This short hollow shaft passes a robot's drive from a dry forearm into an oil-filled wrist. Distances are from its rear end. A sleeve with 43 internal splines, module 0.8, drives it over the first 18 mm. A 42 x 55 x 7 lip seal, which the shaft enters blind, runs with its lip at 51 mm. A 30 mm bore bearing, 19 mm wide, starts at 72.3 mm; a 3 mm shim and a keyed 23 mm long mitre gear of the same bore follow it and must be held axially. A second shaft, 17 mm thick, runs through the middle at its own speed. It is carried at the rear by a 17 x 26 x 5 bearing and sealed by a ring of the same size. Peak torque is 42 N m, at up to 2,500 rpm. 500 a year.

Seal, bearings and gear all sit on one axis, so I turn the stub from 42CrMo4, drill it through and hob its splines. The steel also hardens well where the seal runs.

A 26 mm mouth, 12 mm deep, takes the inner bearing and its seal; beyond it an 18 mm bore clears the second shaft. The ring under the splines has 3.2 mm of wall and sees about 11 MPa at 42 N m. The weakest place is under the key, with 2.9 mm: if only the ring below the keyseat, 23.8 mm over 18 mm, took the torque, it would see about 24 MPa, which 42CrMo4 bears easily.

The seal's track is 42 mm across, hardened and ground. Nobody can guide the lip by hand, so a 4 mm long cone from 38 to 42 mm opens it. The splines are 36 mm over their tips and pass through without touching.

Bearing, shim and gear stack up against one shoulder, and a circlip groove at 117.3 mm closes the stack. An 8 mm key of the low form spares the hollow section.

The part in build123d (millimetres):

```python
"""A5 stub. Carries a mitre gear; a bearing 6803 in its mouth carries the second shaft, and a seal beside it keeps the oil in.
Z runs forward from the wrist's centre, so the rear end is at Z -378."""

import math
from collections import namedtuple
from build123d import *

arm_l = 1100
play = 0.05  # off each spline's thickness
k6 = 0.012  # on shafts under bearings
bond = 0.03  # play for retaining compound
lead = 0.8  # lead-in chamfers
ramp_rise, ramp_l = 2, 4  # lead-in for a DIN 3760 lip seal that a shaft enters blind
Key = namedtuple("Key", "w h sunk length")
key_sizes = {20: Key(6, 6, 3.5, 20), 24: Key(8, 7, 4, 22), 30: Key(8, 5, 3.1, 20), 32: Key(10, 8, 5, 45), 40: Key(12, 8, 5, 40)}  # DIN 6885 A by shaft; the hollow 30 has the low form
Clip = namedtuple("Clip", "groove t outer")
clip_sizes = {20: Clip(19, 1.2, 24.2), 30: Clip(28.6, 1.5, 36), 40: Clip(37.5, 1.75, 45)}  # DIN 471 by shaft; the groove is 0.1 wider than the ring
spline_m, spline_l, relief_l = 0.8, 18, 14  # involute splines, and the hob's run-out behind them
cross5_x = -235.7
bevel_back = 48
Shaft = namedtuple("Shaft", "d bore teeth start end")
shaft5 = Shaft(37, 26, 43, -127, 721)


def at_z(z, way=1, x=0, y=0):
    return Plane((x, y, z), (1, 0, 0), (0, 0, way))


def polar(r, angle, x=0, y=0):
    return x + r * math.cos(math.radians(angle)), y + r * math.sin(math.radians(angle))


def outline(points):
    """A closed sketch through (x, y) or (x, y, corner radius)."""
    flat = [p[:2] for p in points]
    turn = sum(a[0] * b[1] - a[1] * b[0] for a, b in zip(flat, flat[1:] + flat[:1]))
    with BuildSketch() as s:
        Polygon(*(flat if turn > 0 else flat[::-1]), align=None)
        for p in points:
            if len(p) > 2:
                fillet(s.vertices().sort_by_distance((p[0], p[1], 0))[0], p[2])
    return s.sketch


def disc(d, x=0, y=0):
    with BuildSketch() as s, Locations((x, y)):
        Circle(d / 2)
    return s.sketch


def wrap(a, ra, b, rb):
    """The outline of a belt round two circles."""
    along = math.degrees(math.atan2(b[1] - a[1], b[0] - a[0]))
    off = math.degrees(math.acos((ra - rb) / math.dist(a, b)))
    with BuildSketch() as s:
        with BuildLine():
            ThreePointArc(polar(ra, along + off, *a), polar(ra, along + 180, *a), polar(ra, along - off, *a))
            Line(polar(ra, along - off, *a), polar(rb, along - off, *b))
            ThreePointArc(polar(rb, along - off, *b), polar(rb, along, *b), polar(rb, along + off, *b))
            Line(polar(rb, along + off, *b), polar(ra, along + off, *a))
        make_face()
    return s.sketch


def turned(profile, plane=Plane.XY, mode=Mode.ADD, arc=360):
    """Revolves (radius, height) about the plane's normal."""
    section = Plane(plane.origin, plane.x_dir, -plane.y_dir) * outline(profile)
    revolve(section, Axis(plane.origin, plane.z_dir), arc, mode=mode)


def pocket(sketch, plane, depth):
    extrude(plane * sketch, depth, -plane.z_dir, mode=Mode.SUBTRACT)


def key_of(d):
    return key_sizes[round(d)]


def key_outline(key):
    return wrap((-(key.length - key.w) / 2, 0), key.w / 2, ((key.length - key.w) / 2, 0), key.w / 2)


def key_plane(d, z):
    return Plane((d / 2 - key_of(d).sunk, 0, z), (0, 0, 1), (1, 0, 0))


def keyseat(d, z):
    """In a shaft along Z, toward +X."""
    pocket(key_outline(key_of(d)), key_plane(d, z).offset(d / 2), d / 2)


def spline_d(teeth, modules):
    """The diameter so many modules above the pitch circle."""
    return spline_m * (teeth + 2 * modules)


TIP = 1
ROOT = -1.25
RELIEF = -1.4
HUB_ROOT = 1.25


def spline_section(teeth, low, high, gap):
    base, involute = spline_d(teeth, 0) / 2 * math.cos(math.radians(20)), lambda a: math.tan(a) - a
    half = lambda r: math.degrees((math.pi / 2 + gap / spline_m) / teeth + involute(math.radians(20)) - involute(math.acos(min(base / r, 1))))
    flank = [spline_d(teeth, h) / 2 for h in (low, 0, high)]
    return outline([polar(r, 360 * k / teeth + side * half(r)) for k in range(teeth) for side in (-1, 1) for r in flank[::-side]])


def splined_end(teeth, z0):
    pocket(disc(spline_d(teeth, 2)) - spline_section(teeth, ROOT, HUB_ROOT, -play), at_z(z0 + spline_l), spline_l)


def skin(z, *steps):
    """(radius, height) along (diameter, to), starting at that height."""
    return [p for (d, b), a in zip(steps, (z, *(to for d, to in steps))) for p in ((d / 2, a), (d / 2, b))]


def clip_groove(d, z):
    """A shaft's steps up to and through a circlip's groove that starts at z."""
    clip = clip_sizes[round(d)]
    return [(d, z), (clip.groove, z + clip.t + 0.1)]


def stepped(z, outside, inside=None):
    """The profile of a shaft or hub from its steps (diameter, to), chamfered at both ends."""
    def eased(points, way):
        (r0, z0), (r1, z1) = points[0], points[-1]
        return [(r0 + way * lead, z0), (r0, z0 + lead), *points[1:-1], (r1, z1 - lead), (r1 + way * lead, z1)]
    return eased(skin(z, *outside), -1) + (eased(skin(z, *inside), 1)[::-1] if inside else [(0, outside[-1][1]), (0, z)])


def coned(profile, d, z):
    """The profile with a cone that leads a lip seal onto its land of that diameter, which starts at z."""
    k = [r for r, _ in profile].index(d / 2)
    return [*profile[:k - 1], (profile[k - 1][0], z - ramp_l), (d / 2 - ramp_rise, z - ramp_l), (d / 2, z), *profile[k + 1:]]


bevel_key = bevel_back - 12


def spline_steps(teeth, z):
    """A splined end that starts at z, and its relief."""
    return [(spline_d(teeth, TIP), z + spline_l), (spline_d(teeth, RELIEF), z + spline_l + relief_l)]


bevel_toe = bevel_back - 25
tube_clip = cross5_x - bevel_toe - 2
stub5_x = shaft5.end + 1 - arm_l
bearing5_x = cross5_x - bevel_back - 22
land5_d = 42
land5_x = stub5_x + spline_l + relief_l + ramp_l
seal6_x = stub5_x + 12

with BuildPart() as p:
    turned(coned(stepped(stub5_x, [*spline_steps(shaft5.teeth, stub5_x), (land5_d, bearing5_x - 3), (36, bearing5_x), *clip_groove(30 + k6, tube_clip), (30 + k6, tube_clip + 4.5)],
                         [(26 + bond, seal6_x), (18, tube_clip + 4.5)]), land5_d, land5_x))
    splined_end(shaft5.teeth, stub5_x)
    keyseat(30, cross5_x - bevel_key)

result = p.part
```
